In a small indoor quadcopter a 3 g camera unit must look forward and 25 degrees up, stay put through 2 m falls, and come out without tools once the cover is off. From the floor under the craft's middle, x aft and z up, its lens face is centred at x = -20.2, z = 35.7; along the sight line behind that face, a 9.6 mm round collar runs from 6.5 to 7.55 mm, then an 8.4 mm round neck to 9.0 mm, then a 10.4 mm square base to 11 mm, then boards 14 mm wide and 12.5 mm high to 15.1 mm. Support comes from three posts with 2.8 mm tips at z = 22.5 and pilots for 1.4 mm screws, at x = -18.0, y = 0 and at x = 0, y = ±18.0, each inside a soft sleeve to be pressed down to z = 22.0; at the two side posts the cover sits on top at z = 23.3, with 4.6 mm round recesses. Yearly need: 50,000.

I hold the camera by its neck: a plate leaning at 25 degrees ends in a fork that snaps round it. The plate is 1.3 mm thick, for a neck 1.45 mm wide.

PP suits a snap that is opened again and again. The fork's seat is 8.32 mm wide, so it stays sprung on the 8.4 mm neck. Its mouth is 7.7 mm, and the arms spread about 0.35 mm each as the camera goes in from above. Two cheeks 10.6 mm apart stand beside the square base and keep the camera from rolling.

One post alone would let the clip twist. Two legs, 3 mm wide and 1.3 mm thick, therefore reach back to 4.4 mm eyes on the side posts, where the cover's screws clamp them. The front foot is 1.8 mm thick and has its own screw. Sockets 0.5 mm deep locate all three posts, and the faces round them press the sleeves.

It is injection moulded, with one slide for the leaning back.

CAD program (OpenSCAD, mm):

```openscad
// Camera clip. Stands on the front post and both side posts; its fork snaps round the lens holder, whose square base sits between two cheeks.

$fn = 96;

BOARD_HOLES = 25.5;  // side of the square on whose corners the craft's four posts stand; the clip uses three
POST_CIRCLE = BOARD_HOLES / sqrt(2);
DRAFT = 1;
LEAST_DRAFT = 0.7;
POST_TOP = 22.5;
SPIGOT = 0.5;  // the tip of each of the three posts enters a socket in the clip
SPIGOT_SOCKET = 2.9;
POST_SCREW_CLEAR = 1.6;
RIM = POST_TOP - SPIGOT;
CAMERA_TILT = 25;
LENS_AT = [-20.2, 0, 35.7];
HOLDER_D = 8.4;
HOLDER_FROM = 6.5;
HOLDER_SQUARE = 10.4;
HOLDER_SHOULDER = 9;
CAMERA_BOARD = [14, 12.5];
CLIP_PLATE = 1.3;
CLIP_TOP = 3;
CLIP_WIDE = 12.6;
CLIP_BARB = 0.3;
CLIP_FOOT = 1.8;
CLIP_NOSE = 2.1;
CLIP_CHEEK = 1.7;
LEG_WIDE = 3;  // two legs reach back under the cover to the side posts
LEG_ROOT = [-16, 4.9];
LEG_BEND = [-7, 5.7];
LEG_EYE = 4.4;
LEG_GUSSET = 3;
CLIP_PINCH = 0.08;  // the fork stays sprung on the holder; the cheeks stand clear of it
CLIP_PLAY = 0.1;
FAR = 60;
eps = 0.01;

function lean(high, angle = DRAFT) = high * tan(angle);

// A polygon from its right half.
function mirrored(points) = concat(
    points,
    [for (i = [len(points) - 1 : -1 : 0]) [-points[i][0], points[i][1]]]
);

// [x, z] of a point so far behind the lens's face and above the sight line.
function on_camera(back, up) = [
    LENS_AT[0] + back * cos(CAMERA_TILT) + up * sin(CAMERA_TILT),
    LENS_AT[2] - back * sin(CAMERA_TILT) + up * cos(CAMERA_TILT)
];

// The clip from the side: its front from the foot up, and its back from the top down, under the camera's boards and onto the legs.
face = HOLDER_SHOULDER - CLIP_PLATE;
knee = on_camera(face, -HOLDER_SQUARE / 2 - 1);
nose = -POST_CIRCLE - CLIP_NOSE - 1;
under = on_camera(HOLDER_SHOULDER + CLIP_CHEEK, -CAMERA_BOARD[1] / 2 - 0.5);
heel = knee[0] + CLIP_PLATE;
aft = under[0] + LEG_GUSSET;
front = [
    [nose, RIM],
    [nose, RIM + CLIP_FOOT],
    [knee[0] - 0.1, RIM + CLIP_FOOT],
    knee,
    on_camera(face, CLIP_TOP)
];
back = [
    on_camera(HOLDER_SHOULDER, CLIP_TOP),
    on_camera(HOLDER_SHOULDER + CLIP_CHEEK, -2),
    under,
    [aft, RIM + CLIP_PLATE],
    [aft, RIM]  // the cheeks run down into the legs
];

slope = lean(FAR / 4);
seat = (HOLDER_D - CLIP_PINCH) / 2;
mouth = seat - CLIP_BARB;
barb = sqrt(pow(seat, 2) - pow(mouth, 2));

module spigot_socket() {
    r = SPIGOT_SOCKET / 2;
    rotate_extrude()
        polygon([[0, -eps], [r + 0.15, -eps], [r + 0.15, 0], [r, 0.15], [r, SPIGOT], [0, SPIGOT]]);
}

// The room between the cheeks.
module clip_pocket() {
    top = on_camera(HOLDER_SHOULDER, CLIP_TOP + 0.1);
    corner = on_camera(HOLDER_SHOULDER, -HOLDER_SQUARE / 2 - 0.3);
    half = HOLDER_SQUARE / 2 + CLIP_PLAY;
    intersection() {
        rotate([90, 0, 0])
            linear_extrude(2 * CLIP_WIDE, center = true)
                polygon([
                    top,
                    corner,
                    [heel, RIM + CLIP_PLATE],
                    [heel, RIM - eps],
                    [aft + eps, RIM - eps],
                    [aft + eps, top[1]]
                ]);
        linear_extrude(FAR)
            polygon(mirrored([
                [half + lean(-1, LEAST_DRAFT), heel - 1],
                [half + lean(-heel, LEAST_DRAFT), 0]
            ]) * [[0, 1], [1, 0]]);
    }
}

module slot(start, end, wide) {
    hull()
        for (p = [start, end])
            translate(p) circle(d = wide);
}

module clip_legs() {
    translate([0, 0, RIM])
        linear_extrude(CLIP_PLATE)
            for (side = [0, 1])
                mirror([0, side])
                    intersection() {
                        union() {
                            slot(LEG_ROOT, LEG_BEND, LEG_WIDE);
                            slot(LEG_BEND, [0, POST_CIRCLE], LEG_WIDE);
                            translate([0, POST_CIRCLE]) circle(d = LEG_EYE);
                        }
                        translate([heel - eps, 0]) square(FAR);
                    }
}

// The clip from above, its two front corners rounded.
module plan() {
    wide = CLIP_WIDE / 2 + 0.2;
    tip = -POST_CIRCLE - CLIP_NOSE;
    hull() {
        offset(r = 2) offset(delta = -2)
            polygon([[tip, -1.5], [heel, -wide], [0, -wide], [0, wide], [heel, wide], [tip, 1.5]]);
        translate([heel, -wide]) square([-heel, 2 * wide]);
    }
}

// The lens holder's seat in the fork, and the mouth through which it snaps in.
module holder_seat() {
    translate(LENS_AT)
        rotate([0, CAMERA_TILT, 0])
            rotate([90, 0, 90])
                translate([0, 0, HOLDER_FROM])
                    linear_extrude(HOLDER_SHOULDER - HOLDER_FROM + eps) {
                        circle(seat);
                        polygon(mirrored([[mouth, 0], [mouth, barb + 0.3], [mouth + 0.6, CLIP_TOP + 0.2]]));
                    }
}

module clip_body() {
    intersection() {
        rotate([90, 0, 0])
            linear_extrude(2 * CLIP_WIDE, center = true)
                polygon(concat(front, back));
        rotate([90, 0, 90])
            linear_extrude(2 * FAR, center = true)
                polygon(mirrored([
                    [CLIP_WIDE / 2 + lean(1), RIM - 1],
                    [CLIP_WIDE / 2 - slope, RIM + FAR / 4]
                ]));
        linear_extrude(FAR) plan();
    }
}

difference() {
    union() {
        difference() {
            clip_body();
            holder_seat();
            clip_pocket();
        }
        clip_legs();
    }
    for (bearing = [180, 270, 90])  // front, left, right
        rotate([0, 0, bearing])
            translate([POST_CIRCLE, 0, RIM]) {
                spigot_socket();
                translate([0, 0, -eps])
                    cylinder(d = POST_SCREW_CLEAR, h = CLIP_FOOT + 2 * eps);
            }
}
```
